The plug-in arm of a drone has to be drawn into its socket and held there by hand, with gloves on and in the rain. Measured from the socket's end face, its last 6 mm carry an M42 x 1.5 outside thread. From 6 to 9 mm back lies a groove of 39.9 mm root diameter with a 1.5 mm O-ring, which should keep the joint from working loose. The hull begins 12 mm back. A flange on the arm, 39.5 mm across and 3 mm thick, rests on the end face, and beyond it runs the arm's 35 mm tube. The arm's 40 mm deep fit in the socket carries the bending, so only the axial pull is left for this part. At four an aircraft, 600 are used each year.

A threaded ring with an inner shoulder does the job: it turns on the socket and pulls the flange against the end face. It is turned from 6061-T6 tube and anodised against wear and rain.

The thread is 6 mm long, so four turns free the arm. Beyond it a 3 mm relief gives the threading tool its run-out, and the shoulder follows. Its 35.4 mm hole passes the tube and leaves about 2 mm of face on the flange.

Behind the thread the bore is 42.4 mm. Over the groove's root that leaves 1.25 mm for the 1.5 mm O-ring, and the squeeze gives the drag that keeps the ring from turning. The ring reaches 11 mm back, 1 mm short of the hull.

An outside diameter of 47 mm leaves 2.5 mm over the thread. Sixteen flutes, 0.8 mm deep, give gloves a grip. They run out through the cone, so the mill cuts them from that end.

The model, in build123d:

```python
"""Arm collar. Z runs outward along the arm from the ring's end next to the hull; the socket's end face lies at z = 11."""

from build123d import *

COLLAR_THREAD = 42
COLLAR_D, COLLAR_RELIEF = 47, (42.4, 11, 14)
COLLAR_OUT = [(46, 0), (COLLAR_D, 0.5), (COLLAR_D, 14), (38, 19)]
COLLAR_IN = [(43, 0), (42.4, 0.3), (42.4, 5), (COLLAR_THREAD, 5), (COLLAR_THREAD, 14), (35.4, 14), (35.4, 19)]
FLUTES, FLUTE_D, FLUTE_DEPTH, FLUTE_FROM = 16, 3, 0.8, 3.5


def outline(points, plane=Plane.XY):
    """A closed sketch through points; a third number rounds that corner."""
    with BuildSketch(plane) as sketch:
        Polygon(*[p[:2] for p in points], align=None)
        for p in points:
            if len(p) > 2:
                fillet(sketch.vertices().sort_by_distance(p[:2])[0], p[2])
    return sketch.sketch


def profile(outside, inside=None):
    """The half section of a round piece, from diameters and lengths."""
    inside = inside or [(0, outside[0][1]), (0, outside[-1][1])]
    return outline([(d / 2, z) for d, z in [*outside, *inside[::-1]]], Plane.XZ)


def band(inner, outer, z0, z1):
    return profile([(outer, z0), (outer, z1)], [(inner, z0), (inner, z1)])


def groove(sizes, to):
    """A turned groove, from its root diameter to one clear of the face that it is cut in."""
    d, z0, z1 = sizes
    revolve(band(min(d, to), max(d, to), z0, z1), Axis.Z, mode=Mode.SUBTRACT)


FLUTE_R = COLLAR_D / 2 + FLUTE_D / 2 - FLUTE_DEPTH

with BuildPart() as collar:
    revolve(profile(COLLAR_OUT, COLLAR_IN), Axis.Z)
    groove(COLLAR_RELIEF, COLLAR_THREAD - 1)
    with BuildSketch(Plane.XY.offset(FLUTE_FROM)):
        with PolarLocations(FLUTE_R, FLUTES):
            Circle(FLUTE_D / 2)
    extrude(amount=COLLAR_OUT[-1][1], mode=Mode.SUBTRACT)

result = collar.part
```
